Between the side walls of a small tracked robot, a plate must carry the battery and circuit board and keep the walls square. The datum is the centre of its upper face; x is right, y forward.

1. The walls' inner faces are 136 mm apart. Each has 3.4 mm holes at y = −12 and 9, 5 mm above the datum.
2. The battery, 30 x 58 x 20 mm, lies lengthwise at x = −22. A strap 20 mm wide and 1.2 mm thick passes round it and the plate.
3. Four M3 posts for the board stand at x = −59 and 11, y = ±23.
4. The battery leaves rearward and down, so the hull stays open behind y = −36.
5. A wheel can twist one wall about the lengthwise axis with 1.1 N m.
6. Screws must go in from outside the walls, with no hand inside. Dry indoor use; 2,000 a year.

A channel does both jobs: its web is the shelf, and its two end flanges meet the walls. It is laser-cut from 2 mm 5052-H32 and bent twice, with no tool of its own.

Each flange is 12 mm high and has two 4.2 mm holes for M3 clinch nuts. The nuts stay in the plate, so the wall screws go in from outside. The holes lie 7 mm from the web's underside, where a 6.3 mm nut just reaches the end of the bend. The holes' edges lie only 0.9 mm from the bend, so holes laser-cut to size would be pulled oval in bending, and a clinch nut needs a round one. They are therefore laser-cut at 3 mm and drilled to 4.2 mm after bending, which takes off 0.6 mm all round and leaves them round. The model shows the finished holes.

The web is 64 mm long, which supports the whole 58 mm battery and ends at y = −32, clear of the exit. Two slots of 3 x 22 mm pass the strap close to the battery's sides.

The web is weakest across a strap slot, where 42 mm remains. The wheel's twist gives about 1,100 / (42 x 2² / 6) = 39 MPa there, well below the sheet's yield of about 190 MPa. Four 3.4 mm holes take the post screws. Two 13 mm holes complete the web.

The model, in CadQuery:

```python
"""Floor plate. z = 0 is the web's underside, 2 mm below the brief's datum; x and y are the brief's."""

import cadquery as cq

SHEET = 2
BEND_R = 2  # inside
BEND_OUT = BEND_R + SHEET
M3_CLEAR = 3.4
HULL_OUT = 70  # half width
HULL_IN = HULL_OUT - SHEET
FLANGE_H, FLANGE_R = 12, 3
CLINCH_H = 7  # from the web's outer face, so that the nuts just reach the end of the bend
CLINCH_SHANK = (4.2, 0.9)  # diameter and length; the holes are laser-cut at 3 mm and drilled to this diameter after bending
LAMP_D = 13
FLOOR_L = 64
FLOOR_SCREWS = (-12, 9)
FLOOR_HOLE_X, FLOOR_HOLE_Y = 49, -7
BOARD_X = -24
BOARD_HOLES = (70, 46)
BATTERY = (30, 58, 20)
BATTERY_X = -22  # it slides out rearward through its slackened strap
STRAP_W, STRAP_T = 20, 1.2
STRAP_SLOT = (3, STRAP_W + 2)

BOARD_POSTS = [(i * BOARD_HOLES[0] / 2, j * BOARD_HOLES[1] / 2) for i in (-1, 1) for j in (-1, 1)]


def channel(length, screws):
    """A cross plate: the web on z = 0, bent up at both ends into flanges."""
    inside = (
        cq.Workplane("XY", origin=(0, 0, SHEET))
        .box(2 * (HULL_IN - SHEET), length, FLANGE_H - SHEET, centered=(True, True, False))
        .edges("|Y and <Z")
        .fillet(BEND_R)
    )
    clinch_holes = (
        cq.Workplane("YZ")
        .pushPoints([(along, CLINCH_H) for along in screws])
        .circle(CLINCH_SHANK[0] / 2)
        .extrude(HULL_IN + 1, both=True)
    )
    return (
        cq.Workplane("XY")
        .box(2 * HULL_IN, length, FLANGE_H, centered=(True, True, False))
        .edges("|Y and <Z")
        .fillet(BEND_OUT)
        .cut(inside)
        .edges("|X and >Z")
        .fillet(FLANGE_R)
        .cut(clinch_holes)
    )


lamp_holes = (
    cq.Workplane("XY")
    .pushPoints([(-FLOOR_HOLE_X, FLOOR_HOLE_Y), (FLOOR_HOLE_X, FLOOR_HOLE_Y)])
    .circle(LAMP_D / 2)
    .extrude(SHEET)
)
board_holes = (
    cq.Workplane("XY", origin=(BOARD_X, 0, 0))
    .pushPoints(BOARD_POSTS)
    .circle(M3_CLEAR / 2)
    .extrude(SHEET)
)
strap_slots = (
    cq.Workplane("XY", origin=(BATTERY_X, 0, 0))
    .pushPoints([(i * (BATTERY[0] + STRAP_T) / 2, 0) for i in (-1, 1)])
    .rect(*STRAP_SLOT)
    .extrude(SHEET)
    .edges("|Z")
    .fillet(1)
)

result = channel(FLOOR_L, FLOOR_SCREWS).cut(lamp_holes).cut(board_holes).cut(strap_slots)
```
